- A slit valve's gate waits inside this frame when open; the frame joins the valve to the chamber.
- Datum: centre of the chamber's flat underside; x along, y to the rear.
- Chamber: pocket 370 × 58 mm, R10; M8 threads at (±207, ±38); 6 mm dowels, 9 proud, at (±207, 12).
- Gate: 358 mm long; gate, stem and their screws reach from y -27.5 to 26.3, and the gate's lowest edge is 35.4 mm below the datum. Keep 3 mm clear underneath.
- Base plate below: flat, 445 × 116 mm, R5. M6 screws rise 13.8 mm out of it at x ±52, ±160, y ±43; 6 mm dowels, 9 proud, at (±207, 12).
- Seals: one 265 × 4 mm ring at each face, which must not drop out while the valve is lifted into place.
- Vacuum of 1e-7 mbar inside, air outside.
- Yearly need: 500.

The gate's depth sets the height: 40 mm leaves 4.6 mm under its lowest edge. The opening repeats the chamber's pocket, 370 × 58 mm with R10 corners, so there is no step and a cutter can mill it from 6061-T6 plate.

Both rings lie in dovetails, which hold them when the frame is turned over. Each groove is 3 mm deep, so the 4 mm cord stands 1 mm proud and is squeezed by 25%. An entry hole of 7.5 mm lets the dovetail cutter in. Each sealing face is cut in one holding with its groove, then polished along the seal and masked for anodising.

At each face one dowel fits a round hole and the other a slot 9 mm long, so small errors in length do not jam them. Their 12 mm offset lets the frame fit one way round only. The M6 threads are blind, 16 mm deep.

The model, in CadQuery:

```python
"""Bonnet frame. z = 0 is its underside, 40 mm below the brief's datum; x and y are the brief's."""

import math

import cadquery as cq

PITCH = {3: 0.5, 4: 0.7, 5: 0.8, 6: 1, 8: 1.25, 10: 1.5, 12: 1.25}
TAP_DEPTH = {3: 7, 5: 10, 6: 16, 8: 16, 10: 19, 12: 21}
CLEARANCE = {3: 3.4, 5: 5.5, 6: 6.6, 8: 9, 10: 11}
DOWEL_SLIP = 6.02
DOWEL_HOLE = 12
FLANGE_L = 445
FLANGE_R = 5
FRAME_T = 40
FLANGE_D = 116
OPENING = (370, 58, 10)  # the gate's well in the frame: length, width, corner radius
BONNET_PATH = (380, 68, 15)  # of the rings above and below the frame
BONNET_SCREWS = [(x, y) for x in (-160, -52, 52, 160) for y in (-43, 43)]
BONNET_DOWELS, DOWEL_SLOT = [(-207, 12), (207, 12)], 9  # off centre, to fit one way round only; the frame has a hole and a slot
CHAMBER_BOLTS = [(x, y) for x in (-207, 207) for y in (-38, 38)]  # M8
BONNET_GROOVE = (7.3, 3)
DOVETAIL_ANGLE, DOVETAIL_LIP, ENTRY_PLAY = 55, 0.3, 0.2


def block(length, width, radius):
    """A plate as thick as the frame, with rounded corners."""
    return cq.Workplane("XY").rect(length, width).extrude(FRAME_T).edges("|Z").fillet(radius)


def sink(level, points, d, depth):
    """Round cutters from a level: upwards, or downwards if depth is negative."""
    return cq.Workplane("XY", origin=(0, 0, level)).pushPoints(points).circle(d / 2).extrude(depth)


def along(path, section):
    """A section swept round a rounded rectangle."""
    length, width, r = path
    x, y = length / 2 - r, width / 2 - r
    track = (
        cq.Workplane("XY")
        .moveTo(-x, y + r)
        .lineTo(x, y + r)
        .tangentArcPoint((r, -r))
        .lineTo(x + r, -y)
        .tangentArcPoint((-r, -r))
        .lineTo(-x, -y - r)
        .tangentArcPoint((-r, r))
        .lineTo(-x - r, y)
        .tangentArcPoint((r, r))
        .close()
    )
    return cq.Workplane("YZ", origin=(-x, y + r, 0)).placeSketch(section).sweep(track)


def seal_groove(path, width, depth):
    """A dovetail with rounded lips under z = 0; its entry hole lets the cutter in and vents it."""
    half = width / 2
    lip = half - depth / math.tan(math.radians(DOVETAIL_ANGLE))
    section = (
        cq.Sketch()
        .polygon(
            [
                (-half, -depth),
                (half, -depth),
                (lip, 0),
                (half, 0),
                (half, 1),
                (-half, 1),
                (-half, 0),
                (-lip, 0),
                (-half, -depth),
            ]
        )
        .vertices(cq.selectors.BoxSelector((-lip - 0.1, -0.1, -1), (lip + 0.1, 0.1, 1)))
        .fillet(DOVETAIL_LIP)
        .reset()
    )
    entry = sink(-depth, [(0, -path[1] / 2)], width + ENTRY_PLAY, 2 * depth)
    return along(path, section).union(entry)


frame = block(FLANGE_L, FLANGE_D, FLANGE_R).cut(block(*OPENING))

groove = seal_groove(BONNET_PATH, *BONNET_GROOVE)
frame = frame.cut(groove.rotate((0, 0, 0), (0, 1, 0), 180)).cut(groove.translate((0, 0, FRAME_T)))

frame = frame.cut(sink(0, BONNET_SCREWS, 6, TAP_DEPTH[6])).cut(
    sink(0, BONNET_SCREWS, 6 - PITCH[6], TAP_DEPTH[6] + 3 * PITCH[6])
)

hole, slot = BONNET_DOWELS
for level, inward in ((0, 1), (FRAME_T, -1)):
    frame = (
        frame.cut(sink(level, [hole], DOWEL_SLIP, inward * DOWEL_HOLE))
        .cut(sink(level, [hole], round(DOWEL_SLIP - 0.2, 1), inward * (DOWEL_HOLE + 1)))
        .cut(
            cq.Workplane("XY", origin=(0, 0, level))
            .pushPoints([slot])
            .slot2D(DOWEL_SLOT, DOWEL_SLIP)
            .extrude(inward * DOWEL_HOLE)
        )
    )

frame = frame.cut(sink(0, CHAMBER_BOLTS, CLEARANCE[8], FRAME_T))

result = frame
```
